Under the thin steel deck of a syringe pump, this part ties together the two blocks that stand on top, because the syringe's thrust pushes them apart with up to 300 N at a stall, up to 46 mm above the part's upper face. In mm from mid-width (x) and the lead screw axis (y, rearwards), M4 screws go up into the blocks at (−130, ±31), (−117, ±21), (85.5, ±15) and (128.5, ±31), and it hangs on M4 deck studs at (−124, 38) and (100, −36). It also carries a motor bracket on M4 screws at x −100 and −88, y −39.5 and 15.5, and clears a 12.5 post head at (100.5, 24) and a belt at x −130, y −12.7 to 6.3, all within 277 × 97 mm; the yearly need is 1,000.

The thrust bends this part between the blocks, so thickness matters more than outline. I choose a flat 5052 aluminium plate, 274 × 90 × 4.76 mm, laser-cut with no bends.

The load acts up to 49 mm above the plate's middle, so a stall gives 300 × 49 = 14,700 N mm. At the narrowest place between the blocks, across two 4 mm holes, 82 × 4.76² / 6 = 310 mm³ remains. That makes 47 MPa even if the plate carries it all, far below the alloy's yield.

- The block screws and studs pass through 4.5 mm holes.
- The four bracket holes are tapped M4 in the plate itself, which is thick enough for about 4 mm of thread, so no nuts are needed in a closed space.
- At the belt the plate is notched open to its end.
- The post gets a 15 mm hole.

CAD program (CadQuery, mm):

```python
"""Mechanism base."""

import cadquery as cq

M4_CLEAR = 4.5
DECK_STUDS = [(-124, 38), (100, -36)]
SPAN = 273
END_L = 25.5
HOLDER_L = 66
END_X = END_L - SPAN / 2
HOLDER_X = SPAN / 2 - HOLDER_L
END_SCREWS = [(x, s * y) for x, y in ((-19, 31), (-6, 21)) for s in (-1, 1)]
HOLDER_SCREWS = [(x, s * y) for x, y in ((15, 15), (58, 31)) for s in (-1, 1)]
BASE_T, BASE_SIZE = 4.76, (274, 90)
POST = (30, 24)
POST_POCKET_D = 13
MOTOR_X = -110
MOTOR_Y = -12
BELT_X, BELT_SLOT, BELT_SLOT_Y = END_X - 19, (8, 32), -4
MOUNT_SCREWS = [(x, y) for x in (10, 22) for y in (-27.5, 27.5)]


def block_screws():
    return [(END_X + x, y) for x, y in END_SCREWS] + [(HOLDER_X + x, y) for x, y in HOLDER_SCREWS]


def mount_screws():
    return [(MOTOR_X + x, MOTOR_Y + y) for x, y in MOUNT_SCREWS]


belt_slot = (
    cq.Workplane("XY")
    .box(BELT_SLOT[0] + 10, BELT_SLOT[1], BASE_T, centered=(True, True, False))
    .edges("|Z")
    .fillet(3)
    .translate((BELT_X - 4, BELT_SLOT_Y, 0))
)

base = (
    cq.Workplane("XY")
    .box(*BASE_SIZE, BASE_T, centered=(True, True, False))
    .edges("|Z")
    .fillet(3)
    .faces(">Z")
    .workplane(origin=(0, 0, 0))
    .pushPoints(block_screws() + DECK_STUDS)
    .hole(M4_CLEAR)
    .pushPoints([(HOLDER_X + POST[0], POST[1])])
    .hole(POST_POCKET_D + 2)
    .pushPoints(mount_screws())
    .hole(4)
    .cut(belt_slot)
)

result = base
```
